This part bolts a 3.4 kW servomotor to its machine and carries the shaft's front bearing. Datum: the mounting face on the shaft's axis; depths run into the motor. Places (x, y) are seen from the machine, with x to the right and y up.

- Machine: pilot 130 j6, 3.5 high; four M10 on a 165 circle, at 45 degrees.
- A turning hub may reach depth 0 inside the pilot.
- Shaft seal 28 x 47 x 7, from depth 1.5.
- Bearing 62 x 16, from depth 12.5, located both ways with a 0.3 shim and a bore circlip; 940 N radial, 165 N axial.
- Motor housing: end face at depth 12, bore 123. Four M6 tie screws, heads at this end on washers 12 across and 1.6 thick, at (-42, 61.5) and quarter turns of it. A 5 mm dowel at (-61.5, 42) stands out 4.
- Coil heads start at depth 17.9, between radii 39 and 60. A rotor disc turns at depth 35.
- 40 N m of reaction, 60 K of warming, coolant spray.
- 3,000 a year.

At 3,000 a year, with this many seats on one axis, I die-cast it in A380 and turn both sides.

- The plate is 142 square and 12 thick. Its web stands 1.5 back, so the hub runs clear. The web is 4.5 thick, with eight ribs from the bearing hub to the spigot.
- The hub is 71 across and ends at depth 34, 1 mm before the rotor disc. It leaves 4.5 mm round the bearing and 3 mm at the circlip's groove.
- A cored ring round the seal and a channel round the spigot keep the walls even for casting.
- The bearing seat is 61.97, 0.03 tight. At 60 K aluminium outgrows the steel ring by 62 x 0.00001 x 60 = 0.037, so an O-ring groove in the seat keeps the ring from creeping.
- A spigot 5 long, with its own O-ring, centres and seals the housing. The dowel's hole has 0.3 play, as it only sets the angle.
- The tie screws' counterbores are 8.5 deep and sink the heads below the face.

The part in CadQuery (millimetres):

```python
"""Flange. Its origin is the brief's datum; z points toward the machine, so depths are negative."""

import cadquery as cq
from math import asin, atan2, cos, degrees, radians, sin, sqrt, tan

FLAT = 98
RECESS_R = 11
TIE = (-42, 61.5)  # first of four screw lines, a quarter turn apart
DOWEL = (-61.5, 42)
DOWEL_D = 5
DOWEL_CORE_D = 4.4
DOWEL_IN = 6  # depth of the dowel's hole
DOWEL_LOOSE = DOWEL_D + 0.3
STOCK = 0.5  # on the faces of castings that are machined
CORE_DRAFT = 3
LEAD_IN, HOLE_CHAMFER = 0.5, 0.3
FLANGE = 142
FLANGE_T = 12
FLANGE_R = 12.5
FLANGE_DRAFT = 1.5
PILOT_D, PILOT_H = 130, 3.5
PILOT_BORE = 120
WEB_RECESS = 1.5  # web and seal stand back from the shaft's shoulder, so that a hub seated there runs clear
BOLT_CIRCLE, BOLT_HOLE = 165, 11  # for M10
FLANGE_WEB, FLANGE_RIM = 4.5, 3.5
EAR_CORE, EAR_CORE_D, EAR_CORE_DEPTH = (66, 51.5), 4.5, 9  # beside each bolt hole
FLANGE_RIBS, RIB_T, RIB_DEPTH = 8, 3, 12
FRONT_HUB_D, FRONT_HUB_L = 71, 34
HUB_GROOVE = (27.5, 32.5, 6)  # cored ring round the seal: radii and depth
TIE_HOLE = 6.6
TIE_SINK_D = 13
TIE_SINK = 8.5
TIE_BOSS_D, DOWEL_BOSS_D = 17, 14
SPIGOT_L, SPIGOT_WALL, SPIGOT_PLAY = 5, 4, 0.04
GLAND_DEPTH = 1.15
GLAND_W = 2
GLAND_AT = 1.3
FRONT_BORE = 123
HEAD_MID = 50
FRONT_BEARING, FRONT_BEARING_Z = (30, 62, 16), -12.5  # 6206
FRONT_SEAT_D = FRONT_BEARING[1] - 0.03  # N7; the flange's growth at 60 K uses up this grip
SEAL, SEAL_NECK_D = (28, 47, 7), 43  # DIN 3760
BORE_CLIP = (65, 2, 2.15)  # DIN 472
FRONT_SHIM = (50, 0.3)  # DIN 988, picked in steps of 0.05 to leave the outer ring no float
SEAL_Z = -WEB_RECESS - SEAL[2]
FRONT_SEAT_Z = FRONT_BEARING_Z - FRONT_BEARING[2]
BORE_CLIP_Z = FRONT_SEAT_Z - FRONT_SHIM[1] - BORE_CLIP[1]
FRONT_GLAND = FRONT_BEARING_Z - (FRONT_BEARING[2] + GLAND_W) / 2  # an O-ring keeps the outer ring from creeping when the flange is hotter
DRILL_POINT = 140


def slope(angle):
    return tan(radians(angle))


def polar(r, angle):
    return r * cos(radians(angle)), r * sin(radians(angle))


def rotated(corners, angle):
    c, s = polar(1, angle)
    return [(x * c - y * s, x * s + y * c, *rest) for x, y, *rest in corners]


def quartered(corners):
    """The corners of one quarter, repeated all round."""
    return [p for angle in (0, 90, 180, 270) for p in rotated(corners, angle)]


TIES = quartered([TIE])
BOLTS = quartered([polar(BOLT_CIRCLE / 2, 45)])
EAR_CORES = quartered([EAR_CORE, EAR_CORE[::-1]])


def outline(corners):
    """A sketch through corners (x, y), or (x, y, radius) where they are rounded."""
    sketch = cq.Sketch().polygon([c[:2] for c in (*corners, corners[0])])
    for x, y, radius in (c for c in corners if len(c) == 3):
        corner = cq.selectors.NearestToPointSelector((x, y, 0))
        sketch = sketch.reset().vertices(corner).fillet(radius)
    return sketch.reset()


def turned(corners):
    """A round piece, from half its section in (radius, z)."""
    return cq.Workplane("XZ").placeSketch(outline(corners)).revolve(360, (0, 0, 0), (0, 1, 0))


def cross(half, flat, edge_r, recess_r):
    """Corners of a square with recessed corners."""
    return quartered([(half, flat, edge_r), (flat, flat, recess_r), (flat, half, edge_r)])


def blind_hole(d, depth, lead=HOLE_CHAMFER):
    """A drilled hole from z = 0 up, with a chamfered mouth and the drill's point."""
    return turned([(0, 0), (d / 2 + lead, 0), (d / 2, lead), (d / 2, depth),
                   (0, depth + d / 2 * slope(90 - DRILL_POINT / 2))])


def core_pins(points, z, d, depth, way=-1):
    """Cored holes that start at z and run up or down."""
    return cq.Compound.makeCompound([
        cq.Solid.makeCone(d / 2, d / 2 - depth * slope(CORE_DRAFT), depth, cq.Vector(x, y, z), cq.Vector(0, 0, way))
        for x, y in points])


def pocket(sketch, z, depth, angle, radius):
    """A cored pocket from the sketch at z up, with draft and a rounded floor."""
    prism = cq.Workplane("XY", origin=(0, 0, z)).placeSketch(sketch).extrude(depth)
    core = prism.solids().val()
    up = cq.Vector(0, 0, 1)
    # the draft is a wedge taken off along each wall: x points into the pocket, y up
    profile = [(0, 0), (slope(angle) * (depth + 1), depth + 1), (-1, depth + 1), (-1, 0)]
    wedges = []
    for edge in prism.faces("<Z").edges().vals():
        start, along = edge.positionAt(0), edge.tangentAt(0)
        inward = up.cross(along)
        way = 1 if core.isInside(start + inward * 0.1 + up * (depth / 2)) else -1
        wedge = cq.Workplane(cq.Plane(start, inward * way, along * way)).polyline(profile).close()
        if edge.geomType() == "LINE":
            wedge = wedge.extrude(way * edge.Length())
        else:
            centre = (edge.arcCenter() - start).dot(inward * way)
            wedge = wedge.revolve(degrees(edge.Length() / abs(centre)), (centre, 0, 0), (centre, way * centre, 0))
        wedges.append(wedge.val())
    return cq.Workplane(obj=core.cut(*wedges).clean()).faces(">Z").edges().fillet(radius)


def seat_gland(seat, z):
    """An O-ring's groove in a bearing seat of that radius, from its front flank to its rear one at z."""
    return [(seat, z + GLAND_W), (seat + GLAND_DEPTH, z + GLAND_W), (seat + GLAND_DEPTH, z), (seat, z)]


def spigot_path(bore, face, way):
    """A spigot for that bore with its O-ring groove, from its root on the face to its tip."""
    r, root = (bore - SPIGOT_PLAY) / 2, bore / 2 - GLAND_DEPTH
    steps = [(r, 0), (r, GLAND_AT), (root, GLAND_AT), (root, GLAND_AT + GLAND_W), (r, GLAND_AT + GLAND_W),
             (r, SPIGOT_L - LEAD_IN), (r - LEAD_IN, SPIGOT_L)]
    return [(radius, face + way * z) for radius, z in steps]


def bore_mouth(d, z, way):
    """The lead-in of a bore that opens at z toward way."""
    return [(d / 2 + LEAD_IN, z), (d / 2, z - way * LEAD_IN)]


FLANGE_REACH = FLANGE / sqrt(2)


def flange_channel():
    """A cored channel round the spigot, which the stator housing covers; it keeps the walls even."""
    rear, floor = -FLANGE_T - STOCK, STOCK - FLANGE_WEB
    plan = outline(cross(FLANGE / 2 - FLANGE_RIM, FLAT / 2 - 1.5, 3, RECESS_R + 1.5))
    for (x, y), d in [(tie, TIE_BOSS_D) for tie in TIES] + [(DOWEL, DOWEL_BOSS_D)]:
        r = d / 2
        boss = cq.Location((x, y, 0), (0, 0, 1), degrees(atan2(y, x)))
        plan = plan.reset().push([boss]).circle(r, mode="s")
        corners = cq.selectors.BoxSelector((x - r, y - r, -1), (x + r, y + r, 1))
        plan = plan.reset().vertices(corners).fillet(1.5)
    plan = plan.reset().circle(FRONT_BORE / 2 + 1.3, mode="s").reset()
    return pocket(plan, rear, floor - rear, CORE_DRAFT, 0.8)


def rib_bay(inner, outer):
    """A pocket between two ribs, centred on +x."""
    def corner(r, side):
        return polar(r, side * (180 / FLANGE_RIBS - degrees(asin(RIB_T / 2 / r))))

    wire = (
        cq.Workplane("XY")
        .moveTo(*corner(inner, -1))
        .lineTo(*corner(outer, -1))
        .threePointArc((outer, 0), corner(outer, 1))
        .lineTo(*corner(inner, 1))
        .threePointArc((inner, 0), corner(inner, -1))
        .close()
        .val()
    )
    plan = cq.Sketch().face(wire).reset().vertices().fillet(3).reset()
    return pocket(plan, -RIB_DEPTH, RIB_DEPTH - FLANGE_WEB - WEB_RECESS, CORE_DRAFT, 1.5)


def flange_casting():
    """Origin on the mounting face; parted at the rear face."""
    front, rear, tip, hub_end = STOCK, -FLANGE_T - STOCK, -FLANGE_T - SPIGOT_L - STOCK, -FRONT_HUB_L - STOCK
    k, top = slope(CORE_DRAFT), PILOT_H + STOCK
    pilot, spigot, hub = PILOT_D / 2 + STOCK, FRONT_BORE / 2 + STOCK, FRONT_HUB_D / 2
    inside, ring = FRONT_BORE / 2 - SPIGOT_WALL, PILOT_BORE / 2
    seat, neck, seal = FRONT_BEARING[1] / 2 - STOCK, SEAL_NECK_D / 2 - STOCK, SEAL[1] / 2 - STOCK
    groove_in, groove_out, groove = HUB_GROOVE
    web = -WEB_RECESS
    casting = (
        cq.Workplane("XY", origin=(0, 0, rear))
        .placeSketch(cq.Sketch().rect(FLANGE, FLANGE).vertices().fillet(FLANGE_R))
        .extrude(front - rear, taper=FLANGE_DRAFT)
        .cut(cq.Workplane("XY").cylinder(4 * FLANGE_T, inside + 2))
    )
    # pilot, web, bearing hub and spigot
    casting = casting.union(turned([
        (pilot + 2, front), (pilot + 0.2, front, 0.6), (pilot, top), (ring, top), (ring - 0.6, web, 1.5),
        (groove_out, web, 1), (groove_out - 0.5, web - groove, 1.5), (groove_in + 0.5, web - groove, 1.5), (groove_in, web, 1),
        (seal, web), (seal - 0.4, SEAL_Z + STOCK, 1), (neck, SEAL_Z + STOCK), (neck - 0.3, FRONT_BEARING_Z - STOCK),
        (seat - 0.8, FRONT_BEARING_Z - STOCK, 1), (seat, hub_end), (hub, hub_end),
        (hub + 0.7, -RIB_DEPTH, 0.8), (inside - k * (FLANGE_T + SPIGOT_L - RIB_DEPTH), -RIB_DEPTH, 0.8),
        (inside, tip), (spigot, tip), (spigot + 0.25, rear, 0.5), (pilot + 2, rear)]))
    # pockets that leave ribs from hub to spigot
    bay = rib_bay(hub + 1.6, inside - 1.3)
    for i in range(FLANGE_RIBS):
        casting = casting.cut(bay.rotate((0, 0, 0), (0, 0, 1), i * 360 / FLANGE_RIBS))
    casting = casting.cut(flange_channel())
    # cored bolt holes and counterbores
    return (
        casting
        .cut(core_pins(BOLTS, front, BOLT_HOLE - 0.6, front - rear))
        .cut(core_pins(TIES, front, TIE_SINK_D + 0.6, TIE_SINK + front))
        .cut(core_pins(EAR_CORES, front, EAR_CORE_D, EAR_CORE_DEPTH))
        .cut(core_pins([DOWEL], rear, DOWEL_CORE_D, DOWEL_IN, 1))
    )


seat, end = FRONT_SEAT_D / 2, -FRONT_HUB_L
tip = -FLANGE_T - SPIGOT_L
flange = flange_casting()
# mounting face and pilot
flange = flange.cut(turned([
    (FLANGE_REACH, 0), (PILOT_D / 2, 0), (PILOT_D / 2, PILOT_H - LEAD_IN), (PILOT_D / 2 - LEAD_IN, PILOT_H),
    (0, PILOT_H), (0, PILOT_H + 2), (FLANGE_REACH, PILOT_H + 2)]))
# rear face, spigot and hub end
flange = flange.cut(turned([
    (FLANGE_REACH, -FLANGE_T), *spigot_path(FRONT_BORE, -FLANGE_T, -1), (HEAD_MID, tip), (HEAD_MID, end),
    (0, end), (0, end - 2), (FLANGE_REACH, end - 2)]))
# seal seat, and bearing seat with the grooves for O-ring and circlip
flange = flange.cut(turned([
    (0, -WEB_RECESS), *bore_mouth(SEAL[1], -WEB_RECESS, 1), (SEAL[1] / 2, SEAL_Z), (SEAL_NECK_D / 2, SEAL_Z),
    (SEAL_NECK_D / 2, FRONT_BEARING_Z), (seat, FRONT_BEARING_Z), *seat_gland(seat, FRONT_GLAND),
    (seat, BORE_CLIP_Z + BORE_CLIP[2]), (BORE_CLIP[0] / 2, BORE_CLIP_Z + BORE_CLIP[2]), (BORE_CLIP[0] / 2, BORE_CLIP_Z),
    (seat, BORE_CLIP_Z), *bore_mouth(2 * seat, end, -1)[::-1], (0, end)]))
flange = (
    flange
    .cut(cq.Workplane("XY").pushPoints(BOLTS).circle(BOLT_HOLE / 2).extrude(2 * FLANGE_T, both=True))
    .cut(cq.Workplane("XY").pushPoints(TIES).circle(TIE_HOLE / 2).extrude(2 * FLANGE_T, both=True))
    .cut(blind_hole(DOWEL_LOOSE, DOWEL_IN).translate((*DOWEL, -FLANGE_T)))
)

result = flange
```
